Two flashing lamps on a toy car's roof need covers that spread the light of a 3 mm LED and take a 110 N press from a child, 200,000 covers a year. Heights are from the roof's top face, x from the opening's centre toward the car's side. The opening is 20 × 14.4 mm, with round corners at its outer end; the roof's underside is at −2 mm, the raised rim round the opening at +1.2, and a circuit board at −9. The LED's tip reaches +0.2 mm, and a moving key passes at x = −11.6 mm.

A clear cover that is leaned on should bend before it splinters, so it is polycarbonate, moulded with a frosted face that hides the LED. The wall is about 1.4 mm.

It drops in from inside the roof, and a 1.2 mm flange under the roof keeps it from being pulled out. The flange stands out from parts of both long sides and of the outer end only. On the inner side the moving key leaves 1.8 mm, and I keep that clear.

The press must not hang on the flange, so two 2 mm legs stand on the circuit board. Pressed between them, each takes 55 N on 3.1 mm², about 17.5 MPa, which polycarbonate bears easily. A press on the outer end tips the lens against its opening, and has to be tested.

The body is nearly straight through the opening. Above the rim it slopes in by 1.9 mm, or 0.6 mm beside the key, to a top 6 mm above the roof, with a rounded edge.

The model, in FreeCAD:

```python
"""Lens."""

import math
import FreeCAD as App
import Part
from FreeCAD import Vector

WALL = 2  # shell
PIN_DRAFT = 0.6
ROOF_Z = 70
FLANGE = 1.2
PLINTH_H = 1.2
LENS = (19.6, 14)
LENS_R = 3.4
LENS_H = 6
LENS_SLOPE = 1.9
LENS_WALL = 1.4
POST_D = 2
KEY_BOARD_TOP = 61


def lean(height, angle):
    """How far a wall of that height moves over at that angle."""
    return abs(height) * math.tan(math.radians(angle))


def post(x, y, d, z0, z1, draft=PIN_DRAFT):
    """A round boss at x, y: d across at z0, widening by the draft toward z1."""
    return Part.makeCone(d / 2, d / 2 + lean(z1 - z0, draft), z1 - z0, Vector(x, y, z0))


def top_edges(part):
    return max(part.Faces, key=lambda f: f.CenterOfMass.z).OuterWire.Edges


def lens_plan(grow, z, inner=None):
    """One lens: round corners at its outer end, square ones next to the siren key."""
    x0, x1, half = -LENS[0] / 2 - (grow if inner is None else inner), LENS[0] / 2 + grow, LENS[1] / 2 + grow
    r = max(LENS_R + 0.6 * grow, 0.5)
    m = r * (1 - math.sqrt(0.5))
    a = Vector(x0, -half, z)
    b = Vector(x1 - r, -half, z)
    c = Vector(x1, -half + r, z)
    d = Vector(x1, half - r, z)
    e = Vector(x1 - r, half, z)
    f = Vector(x0, half, z)
    return Part.Wire([
        Part.LineSegment(a, b).toShape(),
        Part.Arc(b, Vector(x1 - m, -half + m, z), c).toShape(),
        Part.LineSegment(c, d).toShape(),
        Part.Arc(d, Vector(x1 - m, half - m, z), e).toShape(),
        Part.LineSegment(e, f).toShape(),
        Part.LineSegment(f, a).toShape(),
    ])


FLANGE_Z = -WALL - FLANGE
BOARD_Z = KEY_BOARD_TOP - ROOF_Z


def lens_sections(inset, foot):
    """The lens stands straight in the plinth, and slopes in above it."""
    return [lens_plan(0.08 - inset, foot), lens_plan(-inset, PLINTH_H + 0.3 - inset / 4),
            lens_plan(-LENS_SLOPE - 0.7 * inset, LENS_H - inset, inner=-0.6 - inset)]


lens = Part.makeLoft(lens_sections(0, -WALL), True, True)
lens = lens.makeFillet(0.9, top_edges(lens))

# flange
flange = Part.Face(lens_plan(0.15, FLANGE_Z)).extrude(Vector(0, 0, FLANGE))
width = LENS[1] + 2 * FLANGE
flange = flange.multiFuse([
    Part.makeBox(10, width, FLANGE, Vector(-2 - 5, -width / 2, FLANGE_Z)),
    Part.makeBox(2 * FLANGE, 6, FLANGE, Vector(LENS[0] / 2 - FLANGE, -3, FLANGE_Z)),
]).removeSplitter()

lens = lens.fuse(flange)
lens = lens.cut(Part.makeLoft(lens_sections(LENS_WALL, FLANGE_Z), True, True))

# legs that stand on the key board
legs = [post(-2, side * LENS[1] / 2, POST_D, BOARD_Z, FLANGE_Z) for side in (1, -1)]

result = lens.multiFuse(legs)
Part.show(result)
```
